- Rides on a hoist's rope just above the hook. At the top of the lift it raises a frame of rod, which works the limit switch.
- The frame's two 6.35 mm rods run 56 mm apart, centre to centre. The rope hangs about 2 mm off their middle and may swing.
- Two 6 mm ropes pass through it side by side, 6.1 mm apart: the live line and its own end. It must slide on them.
- Below it stands a coil spring, 18 mm outside, 86 mm long as fitted and 12.6 mm when solid. It stands on a washer of 13 mm bore, 24 mm outside. As the hook runs on, the spring must be free to shorten by 68 mm.
- Load: 10 N from the frame, up to 36 N from the spring.
- Knocks, grease and splashing water; 30,000 needed yearly.

The disc must never slip through between the rods, which leave 49.7 mm clear. At 90 mm across it overlaps both. When centred it reaches about 14 mm beyond each rod, which leaves room for the rope's offset and swing.

Loads are only tens of newtons, but the part is knocked and rubbed by rope, so it is moulded in PA6, which is tough and slides well. Disc and rim are about 2.5 mm thick. A 12 mm rim and eight ribs underneath stiffen the disc without thick sections.

A slot about 7 mm wide passes both ropes with play. The spring sits in a hub of 19 mm bore and 18 mm depth. The hub lands on the washer below after 86 - 18 = 68 mm, before the coils close at 12.6 mm, so the spring is never crushed. Hub and ribs lie in one mould half, and the tool parts under the rim with no slides.

CAD program (CadQuery, mm):

```python
"""Striker. Disc that lifts the limit loop, cored and ribbed from below; its hub takes in the buffer spring. Origin on the spring's seat."""

from math import hypot, radians, tan
import cadquery as cq

CORE_DRAFT = 3
MOULD_DRAFT = 1
MOULD_ROUND = 0.7
ROPE = 6
ROPE_PAIR = 6.1
STRIKER_D, STRIKER_HEIGHT, STRIKER_WALL = 90, 12, 2.5
STRIKER_POCKET, STRIKER_SLOT = (19, 18), ROPE + 1.2  # the pocket's bore and depth


def drafted(depth, angle):
    return depth * tan(radians(angle))


rim, wall, skirt = STRIKER_D / 2, STRIKER_WALL, STRIKER_WALL - STRIKER_HEIGHT
pocket, depth = STRIKER_POCKET[0] / 2, STRIKER_POCKET[1]
rib_top, rib_foot = 0.5, skirt + 1


def inside_corner(edge):
    """The sharp hollow edges around the ribs."""
    middle = edge.Center()
    radius = hypot(middle.x, middle.y)
    if not pocket + 1 < radius < rim - 1:
        return False
    if abs(middle.z) < 0.01:  # under the disc
        return True
    # where the ribs meet the hub and the skirt; the skirt's seam lies at y = 0
    at_wall = radius < pocket + wall + 1 or radius > rim - wall - 1.5
    return rib_foot - 0.1 < middle.z < -1 and at_wall and abs(middle.y) > 0.1


striker = (
    cq.Workplane("XZ")
    .polyline([
        (0, 0), (pocket, 0), (pocket + 0.3, -depth), (pocket + wall - 0.3, -depth), (pocket + wall, 0),
        (rim - wall - 0.2, 0), (rim - wall, skirt), (rim, skirt), (rim - 0.3, wall), (0, wall),
    ])
    .close()
    .revolve(360, (0, 0, 0), (0, 1, 0))
    .edges(cq.selectors.RadiusNthSelector(0)).fillet(MOULD_ROUND)
    .faces(">Z").edges().fillet(wall)
)

less = 2 * drafted(wall, CORE_DRAFT)
ropes = (
    cq.Workplane("XY", origin=(0, 0, wall))
    .slot2D(ROPE_PAIR + STRIKER_SLOT, STRIKER_SLOT)
    .workplane(offset=-wall)
    .slot2D(ROPE_PAIR + STRIKER_SLOT - less, STRIKER_SLOT - less)
    .loft(ruled=True)
)
striker = striker.cut(ropes)

length, width = rim - pocket - wall, 1.5
less = 2 * drafted(rib_top - rib_foot, MOULD_DRAFT)
rib = (
    cq.Workplane("XY", origin=((rim + pocket) / 2, 0, rib_top))
    .rect(length, width)
    .workplane(offset=rib_foot - rib_top)
    .rect(length - less, width - less)
    .loft(ruled=True)
)
for k in range(8):
    striker = striker.union(rib.rotate((0, 0, 0), (0, 0, 1), 45 * k + 22.5))

result = striker.edges().filter(inside_corner).fillet(MOULD_ROUND)
```
